Design the end wall of a small road sweeper that rides on two rollers; four a year. It closes a sheet hood whose outer line starts at a vertical rear face, runs level at 165 mm above the road for 125 mm, then curves down at 250 mm radius to a nose 350 mm ahead of the rear face and 23.5 mm above the road. Ahead of that rear face it holds the brush axle's M8 screw at 105 mm, 75 mm high with a new brush and 65 mm with a worn one. A roller's M6 shoulder screw sits at 315 mm, 40 mm high, and two M6 thumb screws for a dirt bin at 206 and 256 mm, 52 mm high. Each roller carries 78 N, three times that in knocks, 10 mm outside the wall. Hands reach in to empty the bin.

The hood already gives the outline, so the wall is a flat plate cut to that line and welded to the hood's end. Its lower edge runs level at 23.5 mm, the height of the nose.

I take 4 mm S235. The roller's worst knock is about 235 N × 10 mm = 2.4 N·m, and this thickness gives M6 four full turns of thread. The roller hole and both bin holes are tapped after cutting.

Brush wear needs adjustment, so the axle gets an upright slot 9 mm wide with 10 mm between its end centres: the M8 screw is loosened and the brush set down. The rear corners have 4 mm radii. As hands come here, the cut edges on both faces, except at the round holes, are broken by 0.3 mm. That alone would miss the edge across the plate at the nose, where the hood's line and the lower edge meet in a sharp 62° point that can cut a hand that reaches for the bin. So the nose has a 2 mm radius. The hood's square corner would stand up to 1.9 mm proud of it; I ask the hood's designer to have that corner filed flush with the radius after welding, before paint. The plate has no bends, so the same piece serves left and right.

The model, in FreeCAD:

```python
"""Sweeper side. Its origin lies on the road, 80 ahead of the hood's rear face; x points to the rear, y up, and z = 0 is the middle of the plate."""

import math
import FreeCAD as App
import Part
from FreeCAD import Vector

CLEAR = {3: 3.4, 4: 4.5, 5: 5.5, 6: 6.6, 8: 9, 10: 11, 12: 13.5}  # ISO 273 medium
SHEET = 2
PLATE = 4
EDGE_BREAK = 0.3  # where a hand meets a piece that is too large for the tumbler; sheet and tube are brushed by hand
HOOD_TOP = 165
HOOD_REAR = 80
HOOD_HEM = 30
HOOD_FLAT = -45
HOOD_R = 250
HOOD_ANGLE = 62
HOOD_LIP = 10
BRUSH_D = 150
BRUSH_Y = -25
BRUSH_WEAR = 10
ROLLER_D = 80
ROLLER_Y = -235
ROLLER_Z = ROLLER_D / 2
BIN_SCREWS = [(-176, 52), (-126, 52)]


def round_corners(piece, r, *corners):
    """Fillets the plate's upright edges at the given corners."""
    points = [Vector(x, y, 0) for x, y in corners]
    return piece.makeFillet(r, [e for e in piece.Edges
                                if any(e.CenterOfMass.distanceToPoint(p) < 1e-3 for p in points)])


def break_edges(piece, size, t=SHEET):
    """Breaks a sheet piece's cut edges on both skins. Round holes stay sharp, as they are tapped; with no size the piece is left as cut."""
    if not size:
        return piece
    rims = [e for e in piece.Edges if abs(abs(e.CenterOfMass.z) - t / 2) < 1e-4]
    return piece.makeChamfer(size, [e for e in rims if len(e.Vertexes) > 1])


def hood_line():
    """Outer face of the sweeper's hood, from the rear hem over the top to the nose."""
    reach, angle = HOOD_R * math.tan(math.radians(HOOD_ANGLE / 2)), math.radians(HOOD_ANGLE)
    return [(HOOD_REAR, HOOD_HEM), (HOOD_REAR, HOOD_TOP), (HOOD_FLAT - reach, HOOD_TOP),
            (HOOD_FLAT - reach - (reach + HOOD_LIP) * math.cos(angle), HOOD_TOP - (reach + HOOD_LIP) * math.sin(angle))]


edge = EDGE_BREAK
bottom = -PLATE / 2
thickness = Vector(0, 0, PLATE)

hem, corner, crown, nose = hood_line()
foot = (hem[0], nose[1])
outline = Part.makePolygon([Vector(x, y, bottom) for x, y in (foot, corner, crown, nose, foot)])
side = Part.Face(outline).extrude(thickness)
side = round_corners(side, HOOD_R, crown)
side = round_corners(side, 2 * SHEET, foot, corner)
side = round_corners(side, SHEET, nose)  # the nose, where hands reach for the bin; the hood's corner is filed flush with it

slot_r = CLEAR[8] / 2
slot_y = (BRUSH_D - BRUSH_WEAR) / 2
left, right = BRUSH_Y - slot_r, BRUSH_Y + slot_r
low, high = slot_y - BRUSH_WEAR / 2, slot_y + BRUSH_WEAR / 2
a, b = Vector(left, low, bottom), Vector(right, low, bottom)
c, d = Vector(right, high, bottom), Vector(left, high, bottom)
slot = Part.Wire([
    Part.Arc(a, Vector(BRUSH_Y, low - slot_r, bottom), b).toShape(),
    Part.LineSegment(b, c).toShape(),
    Part.Arc(c, Vector(BRUSH_Y, high + slot_r, bottom), d).toShape(),
    Part.LineSegment(d, a).toShape(),
])
side = side.cut(Part.Face(slot).extrude(thickness))

for x, y in [*BIN_SCREWS, (ROLLER_Y, ROLLER_Z)]:
    side = side.cut(Part.makeCylinder(6 / 2, PLATE, Vector(x, y, bottom)))

side = break_edges(side, edge, PLATE)

result = side
Part.show(result)
```
